- Upright shaft in a small gearbox, 375 rpm, greased; 100,000 a year.
- Heights from the underside of the lower bearing.
- Lower bearing: plastic bore 2.15 mm, from 0 to 2.4.
- Upper bearing: plastic bore 3.15 mm, from 11.4 to 14.0.
- Between them a moulded gear, bore 2.24 mm, must sit from 2.5 to 10.85. It is pushed on from below and turns with the shaft.
- Above, a moulded pulley, bore 1.94 mm, must sit from 14.2 to 20.8. It is pressed on after the gearbox is closed.
- Loads with the motor stalled: 5.8 N sideways at 3.95 and 3.8 N at 8.7.
- The pulley takes 2.2 mN m from the shaft, and its belt pulls 1 N sideways at 19.1.

Both moulded parts need an exact height, so the thickest section lies between them and its two shoulders are the stops. The shaft is 3 mm there, from 10.85 to 14.2, and runs in the upper bearing. The gear's seat is 2.3 mm and the pulley's 2 mm.

Below the gear the shaft drops to 2 mm for the lower bearing. This end passes the gear's bore freely, and a short cone leads the seat in.

Gear and belt loads bend the 2.3 mm section with at most 20 N mm, which is 17 MPa, so soft steel is enough. At this volume the shaft is headed from 3 mm wire and stepped down, which wastes no metal. Both seats are then knurled to grip the plastic. It is 20.5 mm long and ends level with the pulley.

The part in build123d (millimetres):

```python
"""Worm gear shaft. The underside of the lower bearing lies at z = 23.5."""

from build123d import *

THIN = 1.2
SHAFT_D, SEAT_D, SHANK_D = 2, 2.3, 3
WELL_Z = 23.5
GEAR_W = 2.5
WORM_HUB_H = 0.9
CASE_FLOOR = WELL_Z + THIN
PINION_Z = 26
WORM_SHAFT_Z = (23.8, 44.3)
MOTOR_FLATS = 15
MOTOR_Z = CASE_FLOOR + MOTOR_FLATS / 2
PULLEY_GEAR_Z = 37.7


def outline(points, plane=Plane.XY):
    """A closed figure through (u, v) corners; a third number is that corner's radius."""
    with BuildSketch(plane) as sketch:
        with BuildLine():
            Polyline([p[:2] for p in points], close=True)
        make_face()
        for u, v, *r in points:
            if r:
                fillet(sketch.vertices().sort_by_distance((u, v, 0))[0], r[0])
    return sketch.sketch


def shaft_profile(start, steps, head_d=0, head_h=0):
    """(r, z) corners of a shaft from its steps (d, to). Ends are chamfered, a step to a seat is a lead-in cone, and one to the shank a shoulder."""
    (first, _), (last, end) = steps[0], steps[-1]
    corners = [(0, start), (first / 2 - 0.3, start), (first / 2, start + 0.3)]
    for (d, z), (then, _) in zip(steps, steps[1:]):
        cone = 0 if SHANK_D in (d, then) else 0.4
        corners += [(d / 2, z - cone * (d > then)), (then / 2, z + cone * (d < then))]
    if head_d:
        return [*corners, (last / 2, end), (head_d / 2, end), (head_d / 2, end + head_h - 0.2), (head_d / 2 - 0.2, end + head_h), (0, end + head_h)]
    return [*corners, (last / 2, end - 0.3), (last / 2 - 0.3, end), (0, end)]


WORM_GEAR_TOP = MOTOR_Z + GEAR_W / 2 + WORM_HUB_H
WORM_GEAR_SHAFT = shaft_profile(WORM_SHAFT_Z[0], [(SHAFT_D, PINION_Z), (SEAT_D, WORM_GEAR_TOP), (SHANK_D, PULLEY_GEAR_Z), (SHAFT_D, WORM_SHAFT_Z[1])])
points = WORM_GEAR_SHAFT

with BuildPart() as feature:
    revolve(outline(points, Plane.XZ), Axis.Z)

result = feature.part
```
